- Top cross member of a cabinet frame, running front to rear. A furnace line of three cabinets has seven, so 140 are needed a year.
- It lies between front and rear posts, each 40 mm square, whose facing sides are 900 mm apart. Its top is flush with theirs.
- Cabinets are lifted by M16 eye bolts with nuts, on the member's centreline, 40 mm from each post. The bolts are taken out afterwards.
- The heaviest cabinet is about 1,225 kg and hangs from four eyes on two members. Assume that only two eyes, diagonally opposite, carry: 6.0 kN each, straight up.
- On some cabinets a roof plate lies on top, or a light drip tray hangs from one side.
- On the load station, a bar that holds the end pane is welded under one of the two members. It is 8 mm thick and runs from 2 to 558 mm behind the front post, with its inner face 4 mm from the member's centreline.
- Indoors.

Lifting is the hard case. The member is 40 mm square S235 box tube with a 3 mm wall, sawn to 900 mm, drilled and welded between the posts, then painted with the frame.

Two 17.5 mm holes go through both walls, so an M16 eye bolt passes right through and its nut bears underneath. The pull then doesn't hang on a thread in a 3 mm wall. The bolt needs a shank of about 65 mm, for 40 mm of tube, up to 4 mm of roof plate and 15 mm of nut. The common lifting eye bolt, DIN 580, has only 27 mm in M16.

On the load station, a pane bar that starts 2 mm behind the front post overlaps the front bolt by 4 mm and lies in the nut's way, so one of the four eyes can't be used. The bar's designer is therefore asked to start it 55 mm behind the post, which makes it 503 mm long, before that frame is welded. The nut's corners reach to 54 mm, and the bar's first M4 thread, at 60 mm, can stay. The pane on the bar's outer face is 12 mm from the centreline, where the nut's corners need 14 mm, so it is unscrewed for the lift. The two lamp hoods on top come off too, as their sides stand over the front holes.

The holes are close to the posts, which keeps the bending small. One eye with 6.0 kN gives 6.0 kN × 40 × 860 / 900 mm = 230 N·m. The section is weakest right there, with both walls drilled: about 3,000 mm³ remains, so the stress is 76 N/mm² against a yield of 235. The same pull at mid-span would bend the tube almost six times as much.

The holes are symmetrical, so either end can go to the front. But the tube is square and also fits when rolled a quarter turn, with its holes sideways. Check that they stand upright before welding.

CAD program (FreeCAD, mm):

```python
"""Cross head."""

import FreeCAD as App
import Part
from FreeCAD import Vector

DEPTH = 980
BOX, BOX_WALL = 40, 3  # frame tube
EYE_HOLE = 17.5
EYE_YS = (2 * BOX, DEPTH - 2 * BOX)
INNER_DEPTH = DEPTH - 2 * BOX


def rounded_bar(width, length, radius, corner):
    """Square bar along y with its long edges rounded."""
    bar = Part.makeBox(width, length, width, corner)
    long_edges = [e for e in bar.Edges if e.BoundBox.YLength > length / 2]
    return bar.makeFillet(radius, long_edges)


def box_tube(width, length, wall=BOX_WALL):
    outer = rounded_bar(width, length, 1.5 * wall, Vector(0, 0, 0))
    inner = rounded_bar(width - 2 * wall, length, 0.5 * wall, Vector(wall, 0, wall))
    return outer.cut(inner)


# eye bolts with nuts go through here to lift the module
head = box_tube(BOX, INNER_DEPTH)
for y in EYE_YS:
    head = head.cut(Part.makeCylinder(EYE_HOLE / 2, BOX, Vector(BOX / 2, y - BOX, 0)))

result = head
Part.show(result)
```
